An aircraft's steerable camera hangs under a deck from a small motor of 35 mm diameter. The launch would overload the motor's own bearings, so a larger bearing round it takes that load. This part holds the larger bearing's outer ring.

- Bearing: 40 × 52 × 7 mm, on the motor's axis, bonded in. Its lower face is 17 mm below the deck. The inner ring turns with the camera.
- Deck: flat. Four 2.2 × 9.5 mm tapping screws come down through its 3 mm plate on a 29 mm radius, 40° to either side of the crosswise axis.
- Launch moment: 4 N m, in the fore-and-aft plane.
- The motor's lead leaves to the left, just under the deck.
- The bearing must sit square, or the camera's motion roughens.
- 100 a year, as light as possible.

The part is a short sleeve from deck to bearing. The 4 N m reach the deck through two rows of screws 37 mm apart, which is about 54 N a screw. Plastic carries that, so it is sintered in PA12 and needs no tooling.

A sintered bore is not round or square enough for a bearing. The seat is therefore milled afterwards to 52.05 mm, which leaves a thin glue line. A shoulder of 49 mm bore stops the outer ring 10 mm below the deck. The sleeve is 57 mm outside, which leaves about 2.5 mm of wall round the bearing, and it clears the 35 mm motor well.

Four 7 mm bosses run from the shoulder's level up to the deck, with 1.7 mm pilot holes 8.5 mm deep. The screws have 6.5 mm left after the deck. A slot 6 mm wide and 7 mm high at the top of the left side lets the lead out.

CAD program (CadQuery, mm):

```python
"""Pan housing. Holds the bearing that takes the head's 4 N m at launch off the pan motor.
The origin is on the motor's axis, 70 below the deck's underside, which is z = PAN_TOP; x points right, y forward and z up."""

import math
import cadquery as cq

TAPPING_PILOT = 1.7


def sin(angle):
    return math.sin(math.radians(angle))


def cos(angle):
    return math.cos(math.radians(angle))


DECK_Z = 12
BALL_Z = -58
YOKE_TOP = 52


def on_circle(r, angles):
    return [(r * cos(a), r * sin(a)) for a in angles]


PAN_HOUSING_SCREWS = on_circle(29, (40, 140, 220, 320))
BEARING_GLUE = 0.05
PAN_BEARING, PAN_BEARING_Z, PAN_TOP = (40, 52, 7), YOKE_TOP + 1, DECK_Z - BALL_Z  # 6808

_, seat, width = PAN_BEARING
shoulder = PAN_BEARING_Z + width

housing = (
    cq.Workplane("XZ")
    .polyline([
        ((seat + 5) / 2, PAN_BEARING_Z),
        ((seat + 5) / 2, PAN_TOP),
        ((seat - 3) / 2, PAN_TOP),
        ((seat - 3) / 2, shoulder),
        ((seat + BEARING_GLUE) / 2, shoulder),
        ((seat + BEARING_GLUE) / 2, PAN_BEARING_Z + 0.5),
        ((seat + 1) / 2, PAN_BEARING_Z),
    ])
    .close()
    .revolve(360, (0, 0), (0, 1))
)
bosses = (
    cq.Workplane("XY", origin=(0, 0, shoulder))
    .pushPoints(PAN_HOUSING_SCREWS)
    .circle(7 / 2)
    .extrude(PAN_TOP - shoulder)
)
slot = cq.Workplane("XY", origin=(0, 0, PAN_TOP - 7)).box(seat, 6, 7, centered=(False, True, False)).translate((-seat, 0, 0))
pilots = (
    cq.Workplane("XY", origin=(0, 0, PAN_TOP))
    .pushPoints(PAN_HOUSING_SCREWS)
    .circle(TAPPING_PILOT / 2)
    .extrude(-8.5)
)

result = housing.union(bosses).cut(slot).cut(pilots)
```
